Joins two guide rods to a gripper's finger. Datum: centre of the lower edge of the face toward the housing; X outward, Z up.
- Piston rod 7.97 at Y −14.5, Z 35, and rack rod 9.97 at Y 13.5, Z 10. Both end at X 18 and are tapped M5 for 25 mm screws. The rack ends in a tenon 6.97 across flats, 3 long, which must not turn.
- The opposite jaw's rods enter 25 mm deep at the mirrored Y positions.
- Finger on the outer face: M4 screws at Y ±15, Z 25 and at Y 0, Z 9 and 41. Sleeves of 6 mm, half of 3.8 long, at Y ±15.
- Sensor flag: two M2.5 at X 3.2 and 11.2, Z 5.7, on the −Y side.
- An adapter may lie at Z 50 or Y 29. Under load the outer edge rises 0.5.
- 21 N m on the rack, 7.3 on the piston rod.
- 1,000 a year.

The rods try to tilt in the jaw, so long seats must hold them, and the screws only clamp. At 18 deep, the walls take an estimated 70 MPa from the rack and 45 from the piston rod. I mill the jaw from 7075 for that, with outline and rod seats in one set-up, and hard anodise it.

Behind each seat 3.5 mm of floor carries the screw head, sunk in a counterbore 5.5 deep. That adds up to 27 mm, which also covers the 25 mm that the opposite rods come in. Their holes have 1 mm of room on the diameter and go right through.

The rack's round seat stops at 15.3, and a slot 7 wide runs on to 18. It holds the tenon's flats, and only the tenon's end bears. At 49 high and 57 wide, the jaw stays 1 mm under the adapter's plane, twice its rise, and 0.5 inside the back.

CAD program (OpenSCAD, mm):

```openscad
// Base jaw.

$fn = 96;
eps = 0.01;

PITCH = [[2.5, 0.45], [3, 0.5], [4, 0.7], [5, 0.8], [6, 1], [7, 1]];
CLEARANCE = [[4, 4.5], [5, 5.5]];
COUNTERBORE = [[4, 8], [5, 10]];
RUN_OUT = 2.5;  // pitches of core hole under a blind thread
DRILL_POINT = 140;
LEAD = 0.3;  // lead-in chamfer
BODY_H = 50;
EDGE = 1.5;
BORE_Y = 14.5;
BORE_Z = 35;
GUIDE_Y = 13.5;
GUIDE_Z = 10;
SLEEVE_SEAT = 2;
// clear of any adapter: 1 under the housing's top, 0.5 inside its back
JAW_T = 27;
JAW_W = 57;
JAW_H = 49;
ROD_SEAT = 18;
// at the bottom of the rack's seat
TENON_SLOT_L = 9;
TENON_SLOT_R = 2.1;
SHOULDER_RELIEF = 0.3;  // under the rack's shoulder, so that only the end of its tenon bears
ROD_PASS = 1;  // room round the other jaw's rods, on the diameter
ROD_SCREW_SEAT = 21.5;
// for a sensor flag
FLAG_M = 2.5;
FLAG_XS = [3.2, 11.2];
FLAG_Z = 5.7;
FLAG_DEPTH = 5;
FINGER_M = 4;
FINGER_THREAD = 12;
// half diagonals of the screw diamond
SCREW_Y = 15;
SCREW_Z = 16;
FINGER_SLEEVE_D = 6;
ROD_D = 8;
RACK_D = 10;
ROD_M = 5;
TENON_AF = 7;
TENON_L = 3;
RACK_SEAT = ROD_SEAT - TENON_L + SHOULDER_RELIEF;
SLEEVED_SCREWS = [for (side = [-1, 1]) [side * SCREW_Y, BODY_H / 2]];
FINGER_SCREWS = concat(SLEEVED_SCREWS, [for (side = [-1, 1]) [0, BODY_H / 2 + side * SCREW_Z]]);
// round seats, on a diagonal
JAW_RODS = [[-BORE_Y, BORE_Z, ROD_D, ROD_SEAT], [GUIDE_Y, GUIDE_Z, RACK_D, RACK_SEAT]];

function point_length(d) = d / 2 / tan(DRILL_POINT / 2);

// A round hole up from z = 0 to depth, with a lead-in, and a flat floor or a drill's point.
module hole(d, depth, lead = 0, pointed = false) {
    rotate_extrude()
        polygon([
            [0, -eps],
            [d / 2 + (lead > 0 ? lead + eps : 0), -eps],
            [d / 2, lead],
            [d / 2, depth],
            [0, depth + (pointed ? point_length(d) : 0)]
        ]);
}

module tapped_hole(m, depth, lead = LEAD) {
    pitch = lookup(m, PITCH);
    hole(m - pitch, depth + RUN_OUT * pitch, pointed = true);
    hole(m, depth, lead = lead);
}

// Places a hole in the back of the jaw, going along +x.
module from_back(y, z) {
    translate([0, y, z]) rotate([0, 90, 0]) children();
}

// Places a hole in the front of the jaw, going along -x.
module from_front(y, z) {
    translate([JAW_T, y, z]) rotate([0, -90, 0]) children();
}

module chamfered_rectangle(a, b) {
    hull() {
        square([a - 2 * EDGE, b], center = true);
        square([a, b - 2 * EDGE], center = true);
    }
}

// A block whose twelve chamfers meet in mitres, as a chamfer mill leaves them.
module chamfered_block(length, width, height) {
    intersection() {
        rotate([90, 0, 90])
            linear_extrude(length, center = true) chamfered_rectangle(width, height);
        rotate([90, 0, 0])
            linear_extrude(width, center = true) chamfered_rectangle(length, height);
        linear_extrude(height, center = true) chamfered_rectangle(length, width);
    }
}

difference() {
    translate([JAW_T / 2, 0, JAW_H / 2]) chamfered_block(JAW_T, JAW_W, JAW_H);

    for (rod = JAW_RODS) {
        y = rod[0];
        z = rod[1];
        d = rod[2];
        depth = rod[3];
        from_back(y, z) hole(d, depth, lead = LEAD);
        from_back(y, z) hole(lookup(ROD_M, CLEARANCE), JAW_T);
        from_front(y, z) hole(lookup(ROD_M, COUNTERBORE), JAW_T - ROD_SCREW_SEAT, lead = LEAD);
        from_back(-y, z) hole(d + ROD_PASS, JAW_T + eps, lead = LEAD);  // the other jaw's rod runs into this
    }

    // tenon slot
    translate([RACK_SEAT - eps, GUIDE_Y, GUIDE_Z])
        rotate([90, 0, 90])
            linear_extrude(ROD_SEAT - RACK_SEAT + eps)
                offset(r = TENON_SLOT_R)
                    square([TENON_SLOT_L - 2 * TENON_SLOT_R, TENON_AF - 2 * TENON_SLOT_R], center = true);

    for (p = FINGER_SCREWS)
        from_front(p[0], p[1]) tapped_hole(FINGER_M, FINGER_THREAD);
    for (p = SLEEVED_SCREWS)
        from_front(p[0], p[1]) hole(FINGER_SLEEVE_D, SLEEVE_SEAT, lead = LEAD);
    for (x = FLAG_XS)
        translate([x, -JAW_W / 2, FLAG_Z])
            rotate([-90, 0, 0])
                tapped_hole(FLAG_M, FLAG_DEPTH, lead = 0);
}
```
